Two bundles of hoses and cables rise out of a robot's turning base and a third comes back down, and this part holds them upright beside the shoulder. It mounts on a vertical machined face with three M10 threads: one is the datum, and the others lie 8 mm forward of it, 60.6 mm above and below. A round drive flange, 425 mm across, stands 25 mm out of the face, with its centre 234 mm forward of the datum and level with it. On the side toward the machine, a clamp for a 48 mm bundle sits 131 mm behind the datum and 10 mm above it, and one for 32.5 mm sits 67 mm behind and 60 mm below. On the outer side, one for 27.5 mm sits 54 mm behind and 30 mm below. Each clamp has two M6 screws on a level line, 79, 62.5 and 57.5 mm apart. A bundle may tug with 100 N in any direction. We need 400 a year, for use among weld spatter.

All three clamps can stand on one plane if two use its back and one its front, so a flat plate does the job without a bend. I cut it by laser from 6 mm mild steel and zinc plate it.

The clamps' M6 holes are tapped straight into the plate. Six millimetres gives six full threads, and no nuts have to be held behind a bundle.

The worst tug is sideways on the farthest clamp, 131 mm from the screws. Across the three screw holes about 117 mm of plate is left, so the stress is 100 × 131 / (117 × 6² / 6) = 19 MPa. The outline follows the clamps: a broad foot at the screws, and a tail that tapers from about 80 to 40 mm out to the large bundle. The front edge is slightly hollow, and keeps 5 mm clear of the drive flange. All corners are rounded, since cables pass close by.

CAD program (build123d, mm):

```python
"""Cable stand, drawn lying down: X runs forward, Y up, and Z outward from the machined face at z = 0. The datum thread is at (86, 780)."""

import math
from typing import NamedTuple
from build123d import *

SHOULDER_X, SHOULDER_Z = 320, 780
LEAD_IN = 1
PITCH = {3: 0.5, 4: 0.7, 5: 0.8, 6: 1, 8: 1.25, 10: 1.5, 12: 1.75, 14: 1.5, 16: 2, 20: 1.5, 24: 3}
CLEARANCE = {3: 3.2, 4: 4.5, 5: 5.5, 6: 6.6, 8: 9, 10: 11, 12: 13.5, 16: 17.5}
HEAD = {3: 5.5, 4: 7, 5: 8.5, 6: 10, 8: 13, 10: 16, 12: 18, 16: 24}  # ISO 4762
WASHER = {6: (6.4, 12, 1.6), 8: (8.4, 18, 2), 16: (17, 30, 3)}  # ISO 7089; that for M8 is a conical spring washer DIN 6796, pressed flat


def rounded(*corners):
    """The corner circles of an anticlockwise polygon whose corners are (x, y, radius)."""
    circles = []
    for before, (x, y, r), after in zip(corners[-1:] + corners, corners, corners[1:] + corners[:1]):
        a, b = (Vector(p[0] - x, p[1] - y).normalized() for p in (before, after))
        centre = Vector(x, y) + (a + b) * (r / abs(a.cross(b).Z))
        circles.append((centre.X, centre.Y, math.copysign(r, b.cross(a).Z)))
    return circles


def polar(r, angle, about=(0, 0)):
    return (about[0] + r * math.cos(math.radians(angle)), about[1] + r * math.sin(math.radians(angle)))


def facing(way, x=0, y=0, z=0):
    """The plane through a point that looks along "+X", "-Y" and so on. Its own x is X, or Y if it looks along X."""
    normal = [float(way[0] + "1") * (way[1] == k) for k in "XYZ"]
    return Plane((x, y, z), x_dir=(0, 1, 0) if way[1] == "X" else (1, 0, 0), z_dir=normal)


def outline(circles, inset=0):
    """The face inside a taut line round the circles (x, y, radius), anticlockwise; a negative radius is a hollow corner."""
    if len(circles) == 1:
        x, y, r = circles[0]
        return Face(Wire.make_circle(r - inset, Plane((x, y, 0))))
    corners = [(Vector(x, y), r - inset) for x, y, r in circles]
    normals, edges = [], []
    for (a, ra), (b, rb) in zip(corners, corners[1:] + corners[:1]):
        normals.append(math.atan2((b - a).Y, (b - a).X) - math.acos((ra - rb) / (b - a).length))
    way = lambda angle: Vector(math.cos(angle), math.sin(angle))
    for (a, ra), (b, rb), start, end in zip(corners, corners[1:] + corners[:1], normals[-1:] + normals, normals):
        turn = (end - start) % math.tau - math.tau * (ra < 0)
        if ra:
            edges.append(Edge.make_three_point_arc(*(a + way(start + turn * k / 2) * ra for k in range(3))))
        edges.append(Edge.make_line(a + way(end) * ra, b + way(end) * rb))
    return Face(Wire(edges))


def slab(plane, circles, low, high, inset=0):
    return Solid.extrude(plane.offset(low) * outline(circles, inset), plane.z_dir * (high - low))


class Flat(NamedTuple):
    """A milled face or pocket: all inside the outline is taken away, for depth above the plane."""
    at: Plane
    circles: list
    depth: float


class Holes(NamedTuple):
    """Holes that enter at the plane. kind: drill, ream, spotface or tap; a blind tap's depth is its full thread."""
    at: Plane
    spots: list
    d: float
    depth: float
    kind: str = "drill"
    through: bool = False
    point: float = 140  # degrees; long and large drills have 118
    lead: float = 0  # the depth of a countersink at the mouth
    run_out: float = 3  # the pitches by which the drill passes a blind thread

    @property
    def drilled(self):
        return self.depth + (0 if self.through else {"tap": self.run_out * PITCH.get(self.d, 0), "ream": 2}.get(self.kind, 0))

    @property
    def pilot(self):
        return self.d - {"tap": PITCH.get(self.d, 0), "ream": 0.3}.get(self.kind, 0)


class Taper(NamedTuple):
    """A socket of 1:10 that enters at the plane, where it is d across."""
    at: Plane
    d: float
    depth: float

    def radius(self, depth):
        return (self.d - depth / 10) / 2


class Bolts(NamedTuple):
    """Socket screws across a joint face. The plane looks toward their heads, which bear at grip above it, or on a washer there."""
    at: Plane
    spots: list
    m: int
    length: int
    grip: float
    washers: bool = False

    @property
    def head(self):
        return self.grip + (WASHER[self.m][2] if self.washers else 0)

    def clear(self):
        return Holes(self.at.offset(self.grip), self.spots, CLEARANCE[self.m], self.grip, through=True)

    def sunk(self, depth):
        return Holes(self.at.offset(self.grip + depth), self.spots, HEAD[self.m] + 2, depth, "spotface")

    def tapped(self, through=0):
        return Holes(self.at, self.spots, self.m, through or self.length - self.head + 2 * PITCH[self.m], "tap", bool(through))

    def on(self, plane):
        return self._replace(at=plane)

    def moved(self, place):
        return self.on(Plane(place * self.at.location))

    def seen_from(self, place):
        return self.moved(place.inverse())

    def places(self, link):
        return [link * self.at.location * Pos(x, y, self.head) for x, y in self.spots]


def swept_round(*corners):
    return Solid.revolve(Face(Wire.make_polygon([(r, 0, z) for r, z in corners])), 360, Axis.Z)


def removed_by(cut):
    if isinstance(cut, Holes):
        r, tip = cut.d / 2, 0 if cut.through or cut.kind == "spotface" else cut.pilot / 2 * math.tan(math.radians(90 - (cut.point if cut.d < 20 else 118) / 2))
        floor = [(cut.pilot / 2, -cut.depth), (cut.pilot / 2, -cut.drilled)] if cut.drilled > cut.depth else []
        mouth = [(r + cut.lead, 0), (r, -cut.lead)] if cut.lead else [(r, 0)]
        hole = swept_round((0, 0), *mouth, (r, -cut.depth), *floor, (0, -cut.drilled - tip))
        return [hole.moved(cut.at.location * Pos(x, y)) for x, y in cut.spots]
    if isinstance(cut, Taper):
        return [cut.at * swept_round((0, 0), (cut.radius(0), 0), (cut.radius(cut.depth), -cut.depth), (0, -cut.depth))]
    if isinstance(cut, Flat):
        return [slab(cut.at, cut.circles, 0, cut.depth)]
    if cut.island and cut.fits:
        r = cut.island / 2
        return [cut.at * swept_round((r, 0), (cut.d / 2, 0), (cut.d / 2, cut.depth), (r - LEAD_IN, cut.depth), (r, cut.depth - LEAD_IN))]
    r, lead = cut.d / 2, [(cut.d / 2, cut.depth - LEAD_IN), (cut.d / 2 + LEAD_IN, cut.depth)]
    return [cut.at * swept_round((cut.island / 2, 0), (r, 0), *(lead if cut.fits else [(r, cut.depth)]), (cut.island / 2, cut.depth))]


def machine(cuts):
    """Takes the faces and seats, and then the holes, from the part that is being built."""
    for cut in cuts:
        if not isinstance(cut, Holes):
            add(removed_by(cut), mode=Mode.SUBTRACT)
    if holes := [hole for cut in cuts if isinstance(cut, Holes) for hole in removed_by(cut)]:
        add(holes, mode=Mode.SUBTRACT)


def plate(circles, thickness, cuts=()):
    with BuildPart() as piece:
        with BuildSketch():
            add(outline(circles))
        extrude(amount=thickness)
        machine(cuts)
    return piece.part


class Clamp(NamedTuple):
    """A hinged clamp that stands on z = 0 and holds a bundle along Y."""
    name: str
    bore: float
    wall: float
    width: float
    m: int
    grams: float

    @property
    def height(self):
        return self.bore / 2 + self.wall + 1

    def bolts(self, plane, into=6):
        reach = self.height + HEAD[self.m] / 2 + 2
        return Bolts(plane, [(-reach, 0), (reach, 0)], self.m, CLAMP_FOOT + into, CLAMP_FOOT)


CLAMP_FOOT = 10
HOSE_CLAMP = Clamp("lined bundle clamp 48", 48, 7.5, 32, 6, 110)
TRUNK_CLAMP = Clamp("lined bundle clamp 32", 32.5, 7, 26, 6, 65)
HARNESS_CLAMP = Clamp("lined bundle clamp 28", 27.5, 7, 26, 6, 60)
SHOULDER = (SHOULDER_X, SHOULDER_Z)
STOP_RING = 234
STAND_PLATE = 6
STAND_BOLTS = Bolts(facing("-Y"), [polar(STOP_RING, angle, SHOULDER) for angle in (165, 180, 195)], 10, 20, STAND_PLATE)


class Blank(NamedTuple):
    """A piece cut from plate: its outline and the holes that the laser cuts, and what is machined afterwards."""
    circles: list
    thickness: float
    holes: list = []
    cuts: list = []


def through(spots, d, thickness, kind="drill"):
    return Holes(Plane.XY.offset(thickness), spots, d, thickness, kind, True)


def clamp_holes(size, plane, thickness):
    """The tapped holes for a clamp that stands on top of a plate."""
    return size.bolts(plane).tapped(thickness)


STAND_DRESS_CLAMP_AT, STAND_HARNESS_CLAMP_AT = facing("-Z", -45, 790), facing("-Z", 19, 720)
STAND_RETURN_CLAMP_AT = facing("+Z", 32, 750, STAND_PLATE)
STAND_CORNERS = [(-22, 695, 8), (106, 705, 12), (102, 780, 200), (106, 855, 12), (60, 855, 20), (10, 810, 30), (-100, 810, 8), (-100, 770, 8), (-22, 730, 30)]
CABLE_STAND = Blank(rounded(*STAND_CORNERS), STAND_PLATE, [STAND_BOLTS.on(Plane.XY).clear()], [clamp_holes(HOSE_CLAMP, STAND_DRESS_CLAMP_AT, STAND_PLATE), clamp_holes(TRUNK_CLAMP, STAND_HARNESS_CLAMP_AT, STAND_PLATE), clamp_holes(HARNESS_CLAMP, STAND_RETURN_CLAMP_AT, STAND_PLATE)])
blank = CABLE_STAND

result = plate(blank.circles, blank.thickness, [*blank.holes, *blank.cuts])
```
